We need a retaining cap for a pair of angular contact bearings at the driven end of a ball screw. The outer rings are 16 mm across and stand 0.2 mm proud of their block. The cap must press on them alone. Their seals begin at 13.5 mm, and the inner rings, 10.6 mm across, turn with the screw.

From the screw's axis, the block offers four M3 threads on an 18 mm square, 6.5 mm deep. Its face reaches 14 mm to each side, with corners bevelled 17 mm from the axis. A buffer's edge lies 15 mm to one side, and a moving nut housing comes to within 10 mm of the face.

Screw thrust peaks at 452 N in either direction, and at about 1200 N in a crash. The rings mustn't lift under that. We use 200 of these a year.

Everything here is flat, so the cap is a laser-cut plate: 26 mm square, 3 mm thick, with a 13.5 mm hole that leaves only the outer rings covered.

The clamp has to beat 1200 N. Four M3 screws at 0.4 N m give about 0.4/(0.2 x 0.003) = 667 N each, 2670 N together. Because the rings stand proud, the plate bends between them and the screws. Across the hole 12.5 x 3 mm of metal is left, and it sees 1334 N x 4.3 mm/18.75 mm³ = 306 MPa. S355 takes that; 6061-T6, which yields near 276 MPa, would not. The screws are drawn up evenly, so that the cap sits square.

The corners are rounded to 4 mm, which keeps them inside the block's bevels, and the holes are 3.4 mm.

The part in CadQuery (millimetres):

```python
"""Bearing cap. Its four screws are drawn up evenly, to 0.4 N m."""

import cadquery as cq

CLEARANCE = {3: 3.4, 4: 4.5, 5: 5.5}
SHOULDER_D = 13.5
CAP_W = 26
CAP_T = 3
CAP_R = 4
CAP_HOLES = 18

cap = (
    cq.Workplane("XY")
    .rect(CAP_W, CAP_W)
    .extrude(CAP_T)
    .edges("|Z")
    .fillet(CAP_R)
    .cut(cq.Workplane("XY").circle(SHOULDER_D / 2).extrude(CAP_T))
    .cut(
        cq.Workplane("XY")
        .rarray(CAP_HOLES, CAP_HOLES, 2, 2)
        .circle(CLEARANCE[3] / 2)
        .extrude(CAP_T)
    )
)

result = cap
```
